Needed: the housing in which the tail caster of a magnetic hull crawler swivels. It hangs between the two side plates of the frame.

Datum: on the swivel axis, at the lower bearing's lower face; x to the right, y forward, z up.
- Two sealed angular contact bearings, 25 x 52 x 15 mm, back to back, at z = 0 to 15 and z = 19 to 34. Their inner rings are kept apart by a spacer.
- Side plates: inner faces at x = ±79, each with two holes for M8 screws at y = ±17, z = 17.
- Climbing a weld, the caster tilts the bearings with up to 180 N m.
- The electronics box starts at z = 46; the stem's washer and screw need the first 9 mm above the upper bearing.
- Salt water. 200 a year.

The bearings' places give the height, 34 mm, and the side plates give the length, 158 mm. A block of 6061-T6 fills that room and also ties the plates together.

Both seats are bored to 51.98 mm, a light press for the outer rings, and 15 mm deep from each face. Between them a 4 mm land with a 46 mm bore gives each ring a 3 mm shoulder, so the pair is held apart without an outer spacer.

The block is 64 mm wide, which leaves 6 mm of wall beside each bearing. If the tilt acts fore and aft, each side plate takes 90 N m through two screws 34 mm apart, or 2.6 kN a screw. That is about 80 MPa over an M8's core. The threads are 15 mm deep and end well short of the bearings.

Two milling set-ups do it, with the threads tapped in a jig.

The model, in build123d:

```python
"""Caster block. Holds the swivel's two bearings, between the cheeks."""

from build123d import *

PRESS = 0.02
PITCH = {3: 0.5, 4: 0.7, 5: 0.8, 6: 1, 8: 1.25, 10: 1.5, 12: 1.75, 16: 2}  # ISO coarse threads
CORE = {3: 2.5, 4: 3.3, 5: 4.2, 6: 5, 8: 6.8, 10: 8.5, 12: 10.2, 16: 14}
CHEEK_X = 79
BOX_W = 2 * CHEEK_X
BLOCK_H = 34
BLOCK_W = 64
BLOCK_SCREW_Y = (-17, 17)
STEM_BEARING_D = 52
STEM_BEARING_W = 15
RIGHT = (1, 0, 0)
UP = (0, 0, 1)
DOWN = (0, 0, -1)


def at(x, y, z, way=UP, across=None):
    """A place whose z axis points along way."""
    return Location(Plane((x, y, z), across or (UP if abs(way[0]) > 0.99 else RIGHT), way))


def holes(places, d, depth, lead=0.0):
    """Plain holes that run against each place's z axis; lead is a chamfer at the mouth."""
    with Locations(*places):
        Cylinder(d / 2, depth, align=(Align.CENTER, Align.CENTER, Align.MAX), mode=Mode.SUBTRACT)
        if lead:
            Cone(d / 2, d / 2 + lead, lead, align=(Align.CENTER, Align.CENTER, Align.MAX), mode=Mode.SUBTRACT)


def core_depth(depth, pitch):
    return round(depth + 2 * pitch, 1)


def tapped(places, size, depth, pitch=None):
    """Blind threads, with the tap drill's hole beyond them."""
    holes(places, size, depth)
    holes(places, size - pitch if pitch else CORE[size], core_depth(depth, pitch or PITCH[size]))


with BuildPart() as block:
    Box(BOX_W, BLOCK_W, BLOCK_H, align=(Align.CENTER, Align.CENTER, Align.MIN))
    holes([at(0, 0, BLOCK_H), at(0, 0, 0, DOWN)], STEM_BEARING_D - PRESS, STEM_BEARING_W, lead=0.5)
    holes([at(0, 0, BLOCK_H)], STEM_BEARING_D - 6, BLOCK_H)
    tapped([at(way * BOX_W / 2, y, BLOCK_H / 2, (way, 0, 0)) for way in (-1, 1) for y in BLOCK_SCREW_Y], 8, 15)

result = block.part
```
